- Floor of a sealed electronics cabinet, 315 × 450 mm outside, on a robot's flat deck. Positions (x, y) in mm from its middle.
- Deck below: M8 nuts at (±112, ±176).
- Frame rails above, along both 450 mm ends: M5 threads at (±142.5, ±140).
- Units on M4 screws. Computer: (±95, 115 ± 43). Detector electronics: (±95, ±36). Switch: (8, −90), (108, −90). Hubs: (±10, −152), (±80, −152). Relay: (106, −123), (106, −163).
- Fuse board on M3 standoffs: (−66 ± 43, −90 ± 30).
- Load: a 30 kg module, with 2 g of shock. The units give off about 80 W.
- IP54 outdoors. Two needed a year.

This plate ties three things together: deck, frame and electronics. I cut it from 5 mm aluminium sheet, full size, so the frame stands on its rim and no second bracket is needed.

The thickness comes from the threads. At 5 mm the M4 and M3 screws of the units bite straight into the plate, and nothing has to be held from below once the cabinet stands on the deck. Aluminium also spreads the units' heat into the deck.

The floor lies flat on the deck, so the four M5 screws that come up into the rails are countersunk from below. The four M8 screws go down through 9 mm holes from inside. At 2 g the module pulls with 30 × 9.81 × 2 = 590 N, or about 150 N a screw.

The plate alone does not keep IP54: it has no gasket, and its 28 holes go right through to a deck that gets wet. So I bed the frame on it in sealant all round, with sealant under the four M8 heads too, and the four M5, sixteen M4 and four M3 threads go in with medium thread locker, which fills them. Locker cures slowly on anodised threads, so they get its activator first. Whoever takes out a screw or lifts the frame off renews the seal there.

The sheet is anodised. Its outline is plain, with 2 mm corners, and the laser cuts it in one run with the 9 mm and 5.5 mm holes. The sixteen M4 and four M3 holes are drawn at thread size: they are drilled 3.3 and 2.5 mm and tapped, and the four M5 holes are countersunk, before the sheet is anodised.

The model, in FreeCAD:

```python
"""Cabinet floor."""

import FreeCAD as App
import Part
from FreeCAD import Vector

CLEAR = {2.5: 2.9, 3: 3.4, 4: 4.5, 5: 5.5, 6: 6.6, 8: 9, 10: 11}
CAB_L = 315
CAB_W = 450
PROFILE = 30
CAB_FLOOR = 5
CAB_CORNER = ((CAB_L - PROFILE) / 2, (CAB_W - PROFILE) / 2)


def grid(xs, ys):
    return [Vector(x, y, 0) for x in xs for y in ys]


def both(size):
    return (-size, size)


def at(x, y, turn=0):
    """A place on the floor, turned about z."""
    return App.Placement(Vector(x, y, 0), App.Rotation(Vector(0, 0, 1), turn))


def within(frames, points):
    return [frame.multVec(point) for frame in frames for point in points]


STOP_RELAY, STOP_RELAY_AT = (30, 38, 85, 0), at(106, -143, 90)
PC, PC_AT = (180, 110, 60, 9), at(0, 115)
DETECTOR, DETECTOR_AT = (180, 96, 85, 0), at(0, 0)
SWITCH, SWITCH_AT = (90, 55, 28, 0), at(58, -90)
USB_HUB, USB_HUBS = (60, 35, 20, 0), [at(x, -152) for x in both(45)]
UNIT_FOOT = 10
FUSE_BOARD, FUSE_BOARD_AT = (96, 70), at(-66, -90)


def unit_screws(size):
    return grid(both((size[0] + UNIT_FOOT) / 2), both(size[1] / 2 - 12) if size[0] > 150 else [0])


def board_screws(size):
    return grid(both(size[0] / 2 - 5), both(size[1] / 2 - 5))


CABINET_SCREWS = grid(both(112), both(176))
FLOOR_SCREWS = grid(both(CAB_CORNER[0]), both(140))


def holes(points, d):
    """Holes right through the floor at the given points."""
    return [Part.makeCylinder(d / 2, CAB_FLOOR + 2, point - Vector(0, 0, 1)) for point in points]


def countersinks(points, d):
    """Screw head cones, open at the underside."""
    return [Part.makeCone(1.15 * d, 0, 1.15 * d, point) for point in points]


CAB_UNIT_SCREWS = (within([PC_AT], unit_screws(PC)) + within([DETECTOR_AT], unit_screws(DETECTOR)) + within([SWITCH_AT], unit_screws(SWITCH)) + within(USB_HUBS, unit_screws(USB_HUB))
                   + within([STOP_RELAY_AT], unit_screws(STOP_RELAY)))

floor = Part.makeBox(CAB_L, CAB_W, CAB_FLOOR, Vector(-CAB_L / 2, -CAB_W / 2, 0))
floor = floor.makeFillet(2, [e for e in floor.Edges if e.BoundBox.ZLength > CAB_FLOOR / 2])
floor = floor.cut(holes(CABINET_SCREWS, CLEAR[8]))
floor = floor.cut(holes(FLOOR_SCREWS, CLEAR[5]))
floor = floor.cut(countersinks(FLOOR_SCREWS, 5))
floor = floor.cut(holes(CAB_UNIT_SCREWS, 4))  # threads, like the board's: thread locker seals them
floor = floor.cut(holes(within([FUSE_BOARD_AT], board_screws(FUSE_BOARD)), 3))

result = floor
Part.show(result)
```
